- Carries torque from a belt pulley to the wave generator of a powered knee's strain wave gear.
- Datum: the wave generator's inner face. Distances run toward the pulley.
- Wave generator: 9 mm bore, 0 to 12.2 mm, 3 mm keyway. It must not slide inward.
- Ball bearing 6 x 13 x 5 from -23.3 to -18.3 mm.
- Ball bearing 8 x 19 x 6 from 14.7 to 20.7 mm, with a loose 8.1 mm bore spacer before it.
- Pulley: 8 mm bore, 23.7 to 36.4 mm, 2 mm keyway.
- Between the inner bearing and the wave generator the shaft passes a ring of screw heads, 15.5 mm across inside, which ends at -9.5 mm.
- Torque up to 2.2 N m either way; 5,600 rpm.
- Grease inside the gear, dry air at the pulley.
- 5 pieces a year.

Everything on this shaft must run on one axis, so it is turned with all its seats in line, from 42CrMo4, and blackened. It is 59.7 mm long. A 12 mm collar, 3 mm wide, stops the wave generator at the datum and stays 6.5 mm clear of the screw heads.

From the collar the seats step down toward the pulley: 8.99 mm for the wave generator, 8 mm for the bearing and 7.98 mm for the pulley. Each part slides freely over the seats beyond its own. On the other side the shaft is 8 mm, then 6 mm for the small bearing, which gives that bearing its shoulder.

Torsion is low: the pulley's keyway leaves about 6.8 mm of the shaft, and 16 × 2200 / (π × 6.8³) = 36 MPa. Both keyways are 10 mm long, 1.8 and 1.2 mm deep. The smaller key carries 2200 / 4 = 550 N.

CAD program (FreeCAD, mm):

```python
"""Input shaft, along z toward the pulley. The datum, the wave generator's inner face, lies at z = 7.8."""

import FreeCAD as App
import Part
from FreeCAD import Vector

LEAD_IN = 0.5
PULLEY_L = 12.7
PULLEY_BORE = 8
PULLEY_KEY, PULLEY_KEY_DEPTH, PULLEY_GAP = 2, 1.2, 0.5
CUP_DEPTH = 21.3
WAVE_L = 12.2
WAVE_BORE = 9
KEY = 3
KEY_L = 10
KEY_DEPTH = 1.8
INPUT_BEARING = (8, 19, 6)
END_BEARING = (6, 13, 5)
CUP_SEAT = -13.5
SPLINE_SEAT = CUP_SEAT + CUP_DEPTH
FRAME_HALF = 25
PLATE_T = 6
PLATE_Y = FRAME_HALF + PLATE_T
INPUT_SEAT = 22.5
BELT_Y = PLATE_Y + PULLEY_GAP + PULLEY_L / 2

END_SEAT = CUP_SEAT + 3  # z of the shoulder against which the 6 mm bearing sits
INPUT_STEPS = [(END_BEARING[0], END_SEAT - END_BEARING[2]), (8, END_SEAT), (12, SPLINE_SEAT - 3), (WAVE_BORE - 0.01, SPLINE_SEAT), (INPUT_BEARING[0], SPLINE_SEAT + WAVE_L - 0.3),
               (PULLEY_BORE - 0.02, INPUT_SEAT + INPUT_BEARING[2] + 1)]  # diameter, and where it starts
INPUT_END, KEY_AT = BELT_Y + PULLEY_L / 2, SPLINE_SEAT + WAVE_L / 2
INPUT_KEYWAYS = [(WAVE_BORE / 2 - KEY_DEPTH, KEY_AT, KEY), (PULLEY_BORE / 2 - PULLEY_KEY_DEPTH, BELT_Y, PULLEY_KEY)]  # floor, place and width


def stepped(steps, end):
    """Half the section of a shaft along z, with both ends chamfered."""
    points = [p for (d, start), (_, stop) in zip(steps, [*steps[1:], (0, end)]) for p in ((d / 2, start), (d / 2, stop))]
    (r0, z0), (r1, z1) = points[0], points[-1]
    return [(0, z0), (r0 - LEAD_IN, z0), (r0, z0 + LEAD_IN), *points[1:-1], (r1, z1 - LEAD_IN), (r1 - LEAD_IN, z1), (0, z1)]


def keyway(floor, place, width):
    """A DIN 6885 keyway in a shaft along z."""
    r = width / 2
    low, high = place - KEY_L / 2 + r, place + KEY_L / 2 - r
    slot = Part.Wire([
        Part.LineSegment(Vector(floor, r, low), Vector(floor, r, high)).toShape(),
        Part.Arc(Vector(floor, r, high), Vector(floor, 0, high + r), Vector(floor, -r, high)).toShape(),
        Part.LineSegment(Vector(floor, -r, high), Vector(floor, -r, low)).toShape(),
        Part.Arc(Vector(floor, -r, low), Vector(floor, 0, low - r), Vector(floor, r, low)).toShape(),
    ])
    return Part.Face(slot).extrude(Vector(width, 0, 0))


points = [Vector(r, 0, z) for r, z in stepped(INPUT_STEPS, INPUT_END)]
section = Part.Face(Part.makePolygon(points + points[:1]))
shaft = section.revolve(Vector(0, 0, 0), Vector(0, 0, 1), 360)
for sizes in INPUT_KEYWAYS:
    shaft = shaft.cut(keyway(*sizes))

result = shaft
Part.show(result)
```
